A fire nozzle changes from jet to fog when its outer sleeve slides 20 mm. An actuator beside the nozzle moves it, and your part joins the two. Datum: the nozzle's axis and the rear face of the sleeve's shoulder.

- Behind the shoulder the sleeve is 100 mm in diameter; the shoulder is 118.
- The shoulder has three M4 threads, 9 deep, on a 109 circle, one of them toward the actuator.
- The actuator's rod runs parallel to the axis, 84 off it, and ends in a flat face with an M6 thread. Its mount can be set to suit your part.
- With the sleeve fully back, the actuator's case is 10 mm behind the shoulder.

The rod pushes and pulls with up to 500 N. Water, soot and heat all round. 40 a year.

The actuator's case leaves 10 mm, so the yoke is a flat plate: 4 mm of steel and 2.2 mm of button heads fit behind the shoulder. It is a ring with a tapering ear, laser cut and drilled. The 100.4 hole slides over the sleeve, and the ring's outside, 122, covers the shoulder.

When the rod pushes, the plate bears on the shoulder. When it pulls, the screws hold, and the ear bends about the nearest one: 500 N × 29.5 mm = 14.8 N·m. The plate is about 66 mm wide there without the screw's hole, which gives 84 MPa. The ring beyond is narrower, but lies against the shoulder. Stainless 304 carries that and does not rust where paint is scratched.

The rod's hole is 6.6 mm and the three screw holes are 4.5, so the parts can settle in line before they are tightened.

The model, in build123d:

```python
"""Sleeve yoke. Its own rear face is at z = 0; the rear face of the sleeve's shoulder, the datum, is at z = 4."""

from math import acos, atan2, cos, degrees, dist, radians, sin
from build123d import *

SLEEVE_D = 100
SLEEVE_HEAD = 118
YOKE_T = 4
YOKE_CIRCLE = 109
ACTUATOR_R = 84
CLEAR = {3: 3.4, 4: 4.5, 5: 5.5, 6: 6.6, 8: 9, 10: 11, 12: 13, 16: 17}
WELD_GAP = 0.4


def polar(r, angle, about=(0, 0)):
    return about[0] + r * cos(radians(angle)), about[1] + r * sin(radians(angle))


def circle_of(d, count, start=0):
    return [polar(d / 2, start + 360 * k / count) for k in range(count)]


def tangents(circles):
    """For each (x, y, r), counter-clockwise, the outward direction of the tangent that leaves it."""
    return [degrees(atan2(b[1] - a[1], b[0] - a[0]) - acos((a[2] - b[2]) / dist(a[:2], b[:2])))
            for a, b in zip(circles, [*circles[1:], circles[0]])]


def wrap(*circles):
    """The outline of a band stretched counter-clockwise round circles (x, y, r)."""
    ways = tangents(circles)
    with BuildSketch() as sketch:
        with BuildLine():
            for k, (*centre, r) in enumerate(circles):
                *after, next_r = circles[(k + 1) % len(circles)]
                CenterArc(tuple(centre), r, ways[k - 1], (ways[k] - ways[k - 1]) % 360)
                Line(polar(r, ways[k], centre), polar(next_r, ways[k], after))
        make_face()
    return sketch.sketch


def holes(d, points):
    """Round holes in the sketch that is being drawn."""
    with Locations(*points):
        Circle(d / 2, mode=Mode.SUBTRACT)


YOKE_SCREWS = circle_of(YOKE_CIRCLE, 3)

with BuildPart() as yoke:
    with BuildSketch():
        add(wrap((0, 0, SLEEVE_HEAD / 2 + 2), (ACTUATOR_R, 0, 10)))
        holes(SLEEVE_D + WELD_GAP, [(0, 0)])
        holes(CLEAR[4], YOKE_SCREWS)
        holes(CLEAR[6], [(ACTUATOR_R, 0)])
    extrude(amount=YOKE_T)

result = yoke.part
```
